Two opposed taper roller bearings on a pump's crankshaft need their end play set at assembly, by packing between the crankcase hub and the bearing cover on the blind side; the nominal gap is 0.3 mm. The hub face is 88 mm square with 13 mm corner radii and a 72 mm bore in its middle, which takes the cover's 71.95 mm spigot, and four M8 screws on a 62 mm square clamp the cover down. An O-ring on the spigot already keeps the oil in, so the packing has only to hold its thickness under the screws, and 4,000 pieces are wanted a year.

End play depends directly on thickness, so the pieces are flat DC01 steel sheet of 0.1, 0.15 and 0.3 mm, which does not creep under the screws as a soft gasket would. They are laser cut, so no press tool has to be paid for.

The 0.3 mm piece cannot set the end play by itself. Each bearing may be up to 0.2 mm over its nominal width, so the gap can vary by 0.4 mm from the two bearings alone, more than the whole thickness of the shim. The same outline is therefore also cut from 0.1 and 0.15 mm sheet; with the 0.3 mm piece these make up any packing from 0.1 mm upward in steps of 0.05 mm. The program builds each thickness as a piece of its own, and its result is the 0.3 mm one. The fitter seats the bearings with the cover unpacked, measures the gap at the hub, and packs it to that gap plus the end play wanted.

A full-face sheet supports the cover all round. Four loose washers would do so only at the screws, and could be lost or stacked unequally. The outline is 86 × 87 mm with 12 mm corners, so it stays inside the hub's edge. The 73 mm bore clears the spigot by about 0.5 mm all round, and the 9 mm holes clear the M8 screws. Between bore and holes 2.8 mm of metal remains, enough to keep the thin sheet in one piece while it is handled.

CAD program (FreeCAD, mm):

```python
"""Shims in three thicknesses."""

import FreeCAD as App
import Part
from FreeCAD import Vector

HUB_HALF = 44
HUB_R = 13
HUB_BORE = 72
BOLT_AT = 31
BOLTS = [(a, b) for a in (-BOLT_AT, BOLT_AT) for b in (-BOLT_AT, BOLT_AT)]
SHIM_TS = (0.3, 0.15, 0.1)  # each packing is made up from these


def make_shim(thickness):
    length = 2 * HUB_HALF - 2
    width = 2 * HUB_HALF - 1
    shim = Part.makeBox(length, width, thickness, Vector(-length / 2, -width / 2, 0))
    upright = [e for e in shim.Edges if abs(e.tangentAt(e.FirstParameter).z) > 0.9]
    shim = shim.makeFillet(HUB_R - 1, upright)

    # The bore and the bolt holes
    cutter = Part.makeCylinder(HUB_BORE / 2 + 0.5, thickness)
    bolt_holes = [Part.makeCylinder(4.5, thickness, Vector(x, y, 0)) for x, y in BOLTS]
    return shim.cut([cutter] + bolt_holes)


# One shim of each thickness, as separate pieces
thick, middle, thin = [make_shim(t) for t in SHIM_TS]

result = thick  # or middle or thin, to cut those
Part.show(result)
```
